Two side rails join the front and rear members of a lift table's base and guide the scissor's lower rollers; 4,000 are needed a year. Measured from the front end, the rear member is at 740 mm and a roller of 36 mm diameter and 22 mm width, its outer edge chamfered 3 mm, runs from 95 to 454 mm and must be held down as well as up, with up to 1 kN on it; the ram's thrust pulls the base's ends apart with 8 kN per rail, at the front 66 mm below the rail's middle. The roller's pin, with an 18 mm head, is pushed in from outside at 103 mm, a 16 mm reamer must reach a pivot from outside at 711 mm, the lowered deck stands on top at 71 and 695 mm, and a small stop block is welded to the inner side at 289 to 301 mm.

The roller must be held from above and below, so the rail is a channel that opens inward. It is 45 mm high in 4 mm sheet, which leaves 37 mm inside: 1 mm of play for the roller. The 25 mm flanges carry most of the tread, and the inside bend radius of 4 mm suits the roller's chamfer.

The ram's thrust is the larger load: at the front, 8 kN x 66 mm bends the rail with about 530 Nm. With the pull itself that makes some 155 MPa, so mild steel S235 is enough.

It is laser cut and folded. Two 20 mm holes in the web let the pin's head and the reamer through. Their edges lie only 4.5 mm from the bends and would distort in folding, so they are drilled afterwards.

The model, in FreeCAD:

```python
"""Rail. Its front end is z = 0; ACCESS_Y and PIVOT_Y are measured from the front of the base, which lies one PLATE further forward."""

import math

import FreeCAD as App
import Part
from FreeCAD import Vector

PLATE = 5
RAIL_H = 45
RAIL_W = 25
RAIL_WALL = 4
RAIL_L = 740
ACCESS_D, ACCESS_Y = 20, 108  # holes in the rails' webs: one for the roller pin, one in line with the base pivot
PIVOT_Y = 716


def channel(length):
    """Folded from sheet; its web lies on y = 0."""
    return u_section(RAIL_H, RAIL_W, RAIL_WALL).extrude(Vector(0, 0, length))


def u_section(width, height, t):
    """A folded U that opens toward +y, its back on y = 0; the inside radius is one thickness."""
    x = width / 2
    c = x - 2 * t  # the bends are centred on (-c, 2 * t) and (c, 2 * t)
    k = math.sqrt(0.5)

    def line(x1, y1, x2, y2):
        return Part.LineSegment(Vector(x1, y1, 0), Vector(x2, y2, 0)).toShape()

    def bend(side, r):
        return Part.Arc(
            Vector(side * (c + r), 2 * t, 0),
            Vector(side * (c + r * k), 2 * t - r * k, 0),
            Vector(side * c, 2 * t - r, 0),
        ).toShape()

    edges = [
        line(-x, height, -x, 2 * t),
        bend(-1, 2 * t),
        line(-c, 0, c, 0),
        bend(1, 2 * t),
        line(x, 2 * t, x, height),
        line(x, height, x - t, height),
        line(x - t, height, x - t, 2 * t),
        bend(1, t),
        line(c, t, -c, t),
        bend(-1, t),
        line(-x + t, 2 * t, -x + t, height),
        line(-x + t, height, -x, height),
    ]
    return Part.Face(Part.Wire(edges))


holes = [
    Part.makeCylinder(ACCESS_D / 2, RAIL_W, Vector(0, 0, y - PLATE), Vector(0, 1, 0))
    for y in (ACCESS_Y, PIVOT_Y)
]

result = channel(RAIL_L).cut(holes)
Part.show(result)
```
